The power transistors on a battery's management board give off 20 W at full load. The only cool surface nearby is the steel front panel, 2 mm thick. Bridge the gap between them.

Datum is the panel's inner face, at the middle of the transistor area. The board's face is 14 mm away, parallel to the panel. It is live, so a soft insulating sheet, 1 mm thick and 146 by 56 mm, covers it on this side. Three threaded bushes, M3, 6 mm in diameter and 8 mm high, stand on the panel at the datum and 48 mm to its left and right. They are stud-welded, and each has a flange at its foot, 7.5 mm across and up to 1.4 mm high. Screws from the board's rear go into them and clamp everything together. Live screw heads begin 33.7 mm above and below the centre line; keep 3 mm clear of them. The board ends 78 mm to the right.

Natural cooling, dry air, 3,000 boxes a year.

The gap less the sheet is 13 mm, so a solid block of that thickness fills it. I make it 140 by 50 mm. The sheet then overlaps it by 3 mm all round, and the live screw heads stay 8.7 mm away.

In 6061 aluminium the drop through the block is 20 × 0.013 / (167 × 0.007) = 0.2 K if the heat is spread evenly. Its real use is the 6,800 mm² it offers to the thin panel, pockets taken off, as the panel carries heat sideways poorly.

The bushes stand where the block must lie, so it has three pockets in the panel side, 9 mm across. Pockets of 7 would pass the bushes of 6, but are 0.5 mm too narrow for the weld flanges, which would hold the block up to 1.4 mm off the panel. At 9 there is 0.75 mm of room all round a flange. The pockets are 9 mm deep over bushes of 8. That last millimetre matters: with the flanges clear, the screws pull the block down onto the panel, and it never bottoms on a bush. Holes of 3.4 mm continue through the remaining 4 mm.

Flat bar is sawn to length, then drilled and pocketed from one side in a single set-up.

The part in build123d (millimetres):

```python
"""Heat spreader. Leads the heat of the MOSFETs into the panel, on which it lies with paste. Three screws clamp board, pad and spreader to bushes in its pockets."""

from build123d import *

CLEAR = {3: 3.4, 4: 4.5, 5: 5.5, 6: 6.6, 8: 9}  # clearance holes by thread
SPREADER = (140, 50, 13)
SPREADER_POCKET = (9, 9)  # across, to clear the bushes' weld flanges of 7.5, and depth
SPREADER_HOLES = [(48 * k, 0) for k in (-1, 0, 1)]
ON = (Align.CENTER, Align.CENTER, Align.MIN)

bore, depth = SPREADER_POCKET
with BuildPart() as spreader:
    Box(*SPREADER, align=ON)
    with Locations(*[Location(place, (180, 0, 0)) for place in SPREADER_HOLES]):
        CounterBoreHole(CLEAR[3] / 2, bore / 2, depth)

result = spreader.part
```
